Please design the piece between the solar wing's rotary drive and the wing's root hinge. It turns endlessly with the shaft and sets the wing's 13° cant.

Datum is the shaft's axis at its flange face, with z outward.
- Shaft: flange 90 mm, pilot 29.96 mm and 3 high, M5 threads at x = ±29, y = -10 and 18. A 10 mm cable comes out of the middle.
- Hinge foot: 72 x 60 mm, 8 thick, the 72 along the slope. Its centre is at y = -57.2, z = 19.3, and its plane rises by 13° away from the shaft. It has four M5 screws at 56 x 44, and two 3 mm dowels 44 apart across the slope that stand out 8 mm.
- Cable clip: one M5 screw at x = 55, y = 26, seated at z = 10.

The wall's blanket lies 17 mm below the flange face. The drive gives 19 N·m at most. One a year.

With one piece a year and a sloping seat, milling from 7075-T6 is the direct way. The side outline makes the wedge: a 10 mm plate over the shaft's flange, then a block that rises from 11 to 27 mm under the hinge foot. All of it stays above the flange face, clear of the blanket.

A 30 mm bore centres the head on the pilot and lets the cable out. At 19 N·m the four flange screws, about 32 mm from the axis, see some 150 N each.

The hinge screws have 9 mm of thread in the wedge. That suits M5 x 16, which reach 8 mm in through the foot; M5 x 20 would bottom. At the lower two the wedge is only 13.3 mm thick, and their tap drills, 12.7 mm deep to the point, stop 0.6 mm short of the face that sits on the shaft's flange. With 12 mm of thread they would come out there, and their burrs could keep the head from seating flat. The dowel holes are reamed to 3.03 mm, so that two dowels fixed in the foot enter together. That play can turn the wing by about 0.04° before the screws are tight.

The block is 72 mm wide. A 16 mm wide ear reaches out from it to the clip's screw, which has 10 mm of thread there.

CAD program (OpenSCAD, mm):

```openscad
// The wedge between the drive's shaft and the root hinge, which gives the wing its cant; an ear on its aft side carries the cable's clip.
// z = 0 is the wall's outer skin, under the blanket; the shaft's flange face lies at z = SHAFT_TOP.

$fn = 96;
eps = 0.01;

BODY = [1430, 1450, 1440];
BLANKET = 5;
OUT_Y = BODY[1] / 2 - BLANKET;
PITCH = 0.8;  // M5
CLEAR = 5.5;  // M5
DOWEL_OUT = 8;  // how far a locating dowel stands out of the piece that it is pressed in
DOWEL_SLIP = 3.03;  // the drive head's dowel holes are reamed over size, so that the root fork's two dowels slide in together
FOOT_X = -50;
FOOT_SIZE = [72, 60];
FOOT_HOLES = [56, 44];
ROOT_Y = 810;
ROOT_Z = 46;
CANT = 13;
SHAFT_TOP = 22;
PILOT_D = 30;
HEAD_SCREWS = [for (x = [-29, 29], y = [-10, 18]) [x, y]];
HEAD_WIDE = 72;
HEAD_THIN = 10;
HEAD_END = 34;
CLIP_REACH = 15;
CLIP_EDGE = 8;
SERVICE_Z = 70;
CLIP_SCREW_Z = SERVICE_Z - CLIP_REACH;

// the middle of the canted seat for the root hinge's foot, and the seat's two ends, as [y, z]
ROOT_SEAT = [-ROOT_Z + FOOT_X * sin(CANT), ROOT_Y - OUT_Y + FOOT_X * cos(CANT)];
low = ROOT_SEAT + FOOT_SIZE[0] / 2 * [cos(CANT), -sin(CANT)];
high = ROOT_SEAT - FOOT_SIZE[0] / 2 * [cos(CANT), -sin(CANT)];
step = SHAFT_TOP + HEAD_THIN;

// A blind tapped hole that goes down from z = 0, with the rest of its tap drill.
module tapped(d, depth) {
    core = (d - PITCH) / 2;
    deep = depth + 3 * PITCH;
    rotate_extrude()
        polygon([[0, eps], [d / 2, eps], [d / 2, -depth], [core, -depth],
                 [core, -deep], [0, -deep - 0.6 * core]]);
}

// A blind reamed hole for a dowel's free end, down from z = 0, with its drill's point.
module dowel_hole(d) {
    r = d / 2;
    deep = DOWEL_OUT + 1;
    rotate_extrude()
        polygon([[0, eps], [r, eps], [r, -deep], [r - 0.1, -deep],
                 [r - 0.1, -deep - 0.6], [0, -deep - 0.6 * (r + 0.9)]]);
}

module through_hole(d) {
    translate([0, 0, SHAFT_TOP - 1])
        cylinder(d = d, h = high[1] - SHAFT_TOP + 2);
}

module side_profile() {
    offset(r = -8) offset(delta = 8)
        polygon([[HEAD_END, SHAFT_TOP], [HEAD_END, step], [low[0] + 4, step],
                 low, high, [high[0], SHAFT_TOP]]);
}

difference() {
    // the wedge, as long as the ear reaches
    translate([-HEAD_WIDE / 2, 0, 0])
        rotate([90, 0, 90])
            linear_extrude(HEAD_WIDE / 2 + CLIP_SCREW_Z + CLIP_EDGE)
                side_profile();

    // leaves only the clip's ear beyond the head's width
    translate([HEAD_WIDE / 2, high[0] - 1, SHAFT_TOP - 1])
        cube([CLIP_SCREW_Z + CLIP_EDGE - HEAD_WIDE / 2 + 1,
              HEAD_END - 2 * CLIP_EDGE - high[0] + 1,
              high[1] - SHAFT_TOP + 2]);

    translate([CLIP_SCREW_Z, HEAD_END - CLIP_EDGE, 0])
        through_hole(5);  // M5

    through_hole(PILOT_D);

    for (p = HEAD_SCREWS)
        translate(p) through_hole(CLEAR);

    translate([0, ROOT_SEAT[0], ROOT_SEAT[1]])
        rotate([-CANT, 0, 0])
            for (x = [-1, 1] * FOOT_HOLES[1] / 2) {
                for (y = [-1, 1] * FOOT_HOLES[0] / 2)
                    translate([x, y, 0])
                        tapped(5, 9);  // any deeper, and the lower two come out in the face on the shaft's flange
                translate([x, 0, 0])
                    dowel_hole(DOWEL_SLIP);
            }
}
```
